The syringe pumps hang on the front of a 25 mm steel wall. I'd like you to design the shelf that carries one.

Origin: the wall's face, the pump's lower right edge. x is negative to the left, distances from the wall run forward. The pump is built on an upright plate, 12 thick, at x -12 to 0, from the wall to 163 out. Its lower edge has one M6 thread at x -6, 90 out. The drive fills x -72 to -12, from 60 to 132 out. A sheet cover, 235 wide, 165 deep and 320 high, closes the left, top and front and comes off forward; the shelf is the floor of that case.

The pump weighs about 10 kg, centred 90 out. An operator may also lean on the front edge with 200 N. The wall can be tapped, but the fixings must be reached from the front and hidden by the cover. 24 a year.

Pump and hand together give 100 N x 0.09 m + 200 N x 0.165 m = 42 N m at the wall. A plain bent angle would carry that in its single bend, so the shelf has two gussets folded down at its sides. They are 26 deep in front and 100 at the wall, and bear on it.

It is one blank of 4 mm S235, laser-cut and bent. A flange 90 high rises at the rear, inside the case. Two M8 screws hold it 60 above the floor, at x -200 and -100, left of the drive so that a key reaches them. Over the 160 mm down to the gussets' toes they pull with 263 N. The flange then bends at 29 N/mm².

The floor laps 14 beyond the case on both sides. The flange is narrower, to clear the pump plate and the cover. A 6.6 hole takes the pump's foot screw.

The part in OpenSCAD (millimetres):

```openscad
// Pump shelf. The floor of the case. Its flange stands inside, and two gussets under it bear on the wall.
// x and z start at the pump's lower right edge; y runs back toward the wall, whose face is at y = 465.

$fn = 96;

WALL = 465;
PUMP_W = 235;
PUMP_FRONT = 300;
PUMP_SIDE_T = 12;
PUMP_Y = PUMP_FRONT + 75;
PUMP_FOOT_SCREW = [-PUMP_SIDE_T / 2, PUMP_Y];
SHELF_LAP = 14;
SHELF_GUSSET = 100;
SHELF_T = 4;
SHELF_SCREWS = [[-200, 60], [-100, 60]];

t = SHELF_T;
inset = PUMP_SIDE_T + 2;
left = t / 2 - PUMP_W - SHELF_LAP;
right = SHELF_LAP - t / 2;
low = -SHELF_GUSSET;
bend = 5; // inside radius
flange_top = 90;
eps = 0.1;

module rect(u0, u1, v0, v1) {
    translate([u0, v0]) square([u1 - u0, v1 - v0]);
}

// A sheet t thick, bent around a child that has its corners at the centres of the bends.
module folded(t, inside) {
    difference() {
        offset(r = inside + t) children();
        offset(r = inside) children();
    }
}

// Extrudes a (y, z) profile along X.
module prism_x(start, end) {
    translate([start, 0, 0]) rotate([90, 0, 90]) linear_extrude(end - start) children();
}

// Extrudes an (x, z) profile along Y.
module prism_y(start, end) {
    translate([0, end, 0]) rotate([90, 0, 0]) linear_extrude(end - start) children();
}

module block(x0, x1, y0, y1, z0, z1) {
    translate([x0, y0, z0]) cube([x1 - x0, y1 - y0, z1 - z0]);
}

module shelf_section() {
    intersection() {
        folded(t, bend)
            rect(left + t / 2 + bend, right - t / 2 - bend, low, -t - bend);
        rect(left - t, right + t, low, t);
    }
}

module flange_section() {
    intersection() {
        folded(t, bend)
            rect(PUMP_Y, WALL - t - bend, bend, flange_top);
        rect(PUMP_Y, WALL + t, -2 * t, flange_top);
    }
}

difference() {
    union() {
        difference() {
            prism_y(PUMP_FRONT, WALL) shelf_section();

            // slope of the gussets
            prism_x(left - t, right + t)
                polygon([
                    [PUMP_FRONT, -26],
                    [PUMP_FRONT - eps, -26],
                    [PUMP_FRONT - eps, low - eps],
                    [WALL - 25, low - eps],
                    [WALL - 25, low]
                ]);

            // room for the bend of the flange
            block(inset - PUMP_W - t, t - inset, WALL - 4 * t, WALL + eps, -t - eps, eps);
        }
        prism_x(inset - PUMP_W, -inset) flange_section();
    }

    prism_y(WALL - t - eps, WALL + eps)
        for (spot = SHELF_SCREWS) translate(spot) circle(d = 9);

    translate([PUMP_FOOT_SCREW[0], PUMP_FOOT_SCREW[1], -t - eps])
        cylinder(d = 6.6, h = t + 2 * eps);
}
```
